This part carries an air clamp on the side of a fixture post. Datum: the point midway between the two screw threads in the clamp body's flat underside, with x forward along the body.

- Body: 32 mm wide. It has M10 threads at x = ±27 mm, and two 8.01 mm dowels at x = ±11 mm that stand 12 mm down from the underside.
- The body steps down at x = 40.5 mm; stay behind that.
- Post: a vertical face parallel to x, 30 mm to one side of the body's mid-plane. Two M10 bolts sit at x = ±27 mm, 28 mm below the datum.
- Load: 3 kN forward along x, in the body's mid-plane and 37 mm below the datum.
- The body must return to the same place after removal.
- Surroundings: weld spatter, -10 to 60 °C.
- Quantity: 400 a year.

The post face stands square to the body's underside, so the part is an angle. I mill it from S235 square bar rather than bend it, because both faces then come out flat and square. It is blackened.

Both legs are 10 mm thick and 75 mm wide, which covers the bolts and stays behind the body's step. The load acts about 32 mm below the upper leg's middle and twists it with 96 N m, or about 40 MPa in shear. A 3 mm radius fills the inner corner.

One dowel gets an 8.03 mm hole. The other gets a slot 8.05 mm wide and 9.5 mm long, so an error in dowel pitch cannot jam the joint, yet the body cannot turn. Both have lead-ins on top. The body screws sit in counterbores 4 mm deep, which leaves 6 mm under their heads. The post bolts have 12 mm holes for adjustment.

The part in OpenSCAD (millimetres):

```openscad
// Foot. Origin in the middle of the seat for the body; the leg's back face bolts to the fixture.

$fn = 96;
eps = 0.01;

LEAD = 0.5;
BODY_T = 32;
FOOT_W = 75;
FOOT_T = 10;
FOOT_BACK = 30;
FOOT_H = 41;
FOOT_CORNER = 4;
FOOT_FILLET = 3;
// the fixture's two M10 bolts
FOOT_PITCH = 54;
FOOT_HOLE = 12;
FOOT_HOLE_DROP = 28;
FOOT_CBORE = 17.5;
FOOT_CBORE_DEPTH = 4;
FOOT_CLEAR = 11;
DOWEL_PITCH = 22;
// in the foot the rear dowel has a hole and the front one a slot
DOWEL_HOLE = 8.03;
DOWEL_SLOT_W = 8.05;
DOWEL_SLOT_L = 9.5;

leg = FOOT_BACK - FOOT_T;

module foot_outline() {
    hull() {
        translate([-FOOT_W / 2, -FOOT_T])
            square([FOOT_W, FOOT_T]);
        for (side = [-1, 1])
            translate([side * (FOOT_W / 2 - FOOT_CORNER), -FOOT_H + FOOT_CORNER])
                circle(FOOT_CORNER);
    }
}

module angle() {
    offset(r = -FOOT_FILLET) offset(delta = FOOT_FILLET)
        polygon([
            [-BODY_T / 2, 0],
            [-BODY_T / 2, -FOOT_T],
            [leg, -FOOT_T],
            [leg, -FOOT_H],
            [FOOT_BACK, -FOOT_H],
            [FOOT_BACK, 0]
        ]);
}

// A hole through the seat with a chamfered mouth; a length above the width makes it a slot along x.
module dowel_slot(width, length) {
    ends = [-(length - width) / 2, (length - width) / 2];
    hull()
        for (x = ends)
            translate([x, 0, -FOOT_T - eps])
                cylinder(h = FOOT_T + 2 * eps, d = width);
    hull()
        for (x = ends)
            translate([x, 0, -LEAD])
                cylinder(h = LEAD + eps, r1 = width / 2, r2 = width / 2 + LEAD + eps);
}

module counterbore_hole() {
    translate([0, 0, -FOOT_T - eps]) {
        cylinder(h = FOOT_T + 2 * eps, d = FOOT_CLEAR);
        cylinder(h = FOOT_CBORE_DEPTH + eps, d = FOOT_CBORE);
    }
}

module foot() {
    difference() {
        intersection() {
            rotate([90, 0, 90])
                linear_extrude(FOOT_W, center = true)
                    angle();
            rotate([90, 0, 0])
                linear_extrude(2 * FOOT_BACK, center = true)
                    foot_outline();
        }

        for (x = [-FOOT_PITCH / 2, FOOT_PITCH / 2])
            translate([x, 0, 0])
                counterbore_hole();

        translate([-DOWEL_PITCH / 2, 0, 0])
            dowel_slot(DOWEL_HOLE, DOWEL_HOLE);
        translate([DOWEL_PITCH / 2, 0, 0])
            dowel_slot(DOWEL_SLOT_W, DOWEL_SLOT_L);

        for (x = [-FOOT_PITCH / 2, FOOT_PITCH / 2])
            translate([x, FOOT_BACK + eps, -FOOT_HOLE_DROP])
                rotate([90, 0, 0])
                    cylinder(h = FOOT_T + 2 * eps, d = FOOT_HOLE);
    }
}

foot();
```
